We need the piece that closes the top of a valve housing round a sliding stem. Take the housing's top face as zero, up positive.

Below zero is a 75 mm bore with a counterbore 79.5 mm wide and 2 mm deep. The pipe's bore comes up to -13. Above zero, a frame is clamped on; it has a counterbore 79 mm wide and 2 mm deep. Its stem guide sits in a 28 mm pocket that opens downward at +2, and your piece must keep the guide in.

The stem is 23.9 mm, moves 28.5 mm and may run 0.15 mm off centre. It is sealed by a moulded rubber ring: heel 31.8 mm across and 2.5 mm long, then a body that flares from 30.3 to 31.2 mm at 5 mm, with a wiping lip 1 mm further on. The lip must face the product, with no pocket in front of it.

Product side: 10 bar, which lifts with 3.97 kN, cleaning fluid, steam at 140 °C. Quantity: 1,000 a year.

Product touches the underside, so the cap is 316L, turned from bar and polished.

A collar 78.9 mm across fills both counterbores, from -2 to +2. The frame backs it there, so the 3.97 kN passes straight into the frame. The collar's top face also covers the edge of the 28 mm pocket and traps the stem guide.

The lower part fits the 75 mm bore at 74.9 mm and ends at -13.5, close to the pipe's top line. An O-ring of 3 mm cord sits at that end on a 70 mm root, squeezed 17% radially, behind a low lip.

The stem seal's recess opens in the wetted face: a 30 mm mouth, tight on the flared rim, and a 32 mm pocket behind it that locks the heel. Above the seal the bore is 24.5 mm for 10.5 mm. This metal land stands 0.3 mm off a centred stem, so it backs the rubber and does not touch the stem even when that runs 0.15 mm off centre.

The part in FreeCAD (millimetres):

```python
"""Top cap."""

import math

import FreeCAD as App
import Part
from FreeCAD import Vector

FIT = 0.1
LOOSE = 0.5
BREAK = 0.2
NECK_BORE = 75
COLLAR_D, COLLAR_H = 79, 2  # the collar lies in the counterbores of the housing and the frame
RING_H = 13.5
RING_SEAL = 11.5
RING_CORD, RING_ROOT, RING_LIP, RING_GROOVE = 3, 70, 71.5, 3.4  # a low lip holds the O-ring and leaves its crown open to the flow
STEM_D = 24
LIP_WALL = 3
LIP_HEEL = 4
LIP_H = 5

shaft = STEM_D

dry, wet = COLLAR_H, -RING_H
shoulder = -(RING_SEAL - RING_GROOVE / 2)

lip_r = RING_LIP / 2
neck_r = (NECK_BORE - FIT) / 2
collar_r = (COLLAR_D - FIT) / 2
bore_r = (shaft + LOOSE) / 2

outline = [
    # The part of the cap that stands in the housing, from its end to its collar
    Vector(bore_r, 0, wet),
    Vector(lip_r - BREAK, 0, wet),
    Vector(lip_r, 0, wet + BREAK),
    Vector(lip_r, 0, shoulder),
    Vector(neck_r - BREAK, 0, shoulder),
    Vector(neck_r, 0, shoulder + BREAK),
    Vector(neck_r, 0, -COLLAR_H),
    # The collar and the bore
    Vector(collar_r, 0, -COLLAR_H),
    Vector(collar_r, 0, dry),
    Vector(bore_r + BREAK, 0, dry),
    Vector(bore_r, 0, dry - BREAK),
]
profile = Part.Face(Part.makePolygon(outline + outline[:1]))
ring = profile.revolve(Vector(0, 0, 0), Vector(0, 0, 1), 360)

# The O-ring's seat at the cap's wetted end; it follows the cord on that side.
groove_end = -(RING_SEAL + RING_GROOVE / 2)
cord_r = RING_CORD / 2
cord_x, cord_z = RING_ROOT / 2 + cord_r, groove_end + cord_r
seat_start = Vector(cord_x, 0, groove_end)
seat_mid = Vector(cord_x - cord_r * math.sqrt(0.5), 0, cord_z - cord_r * math.sqrt(0.5))
seat_end = Vector(RING_ROOT / 2, 0, cord_z)
groove_sides = Part.makePolygon([
    seat_end,
    Vector(RING_ROOT / 2, 0, shoulder),
    Vector(NECK_BORE / 2, 0, shoulder),
    Vector(NECK_BORE / 2, 0, groove_end),
    seat_start,
])
groove_seat = Part.Arc(seat_start, seat_mid, seat_end).toShape()
groove_profile = Part.Face(Part.Wire(groove_sides.Edges + [groove_seat]))
ring_groove = groove_profile.revolve(Vector(0, 0, 0), Vector(0, 0, 1), 360)
ring = ring.cut(ring_groove)

# Takes a shaft seal from the wetted face, and locks its heel.
lip_recess = Part.makeCylinder(shaft / 2 + LIP_WALL, LIP_H, Vector(0, 0, wet))
heel_recess = Part.makeCylinder(shaft / 2 + LIP_HEEL, LIP_H / 2, Vector(0, 0, wet + LIP_H / 2))
ring = ring.cut(lip_recess).cut(heel_recess)

result = ring.removeSplitter()
Part.show(result)
```
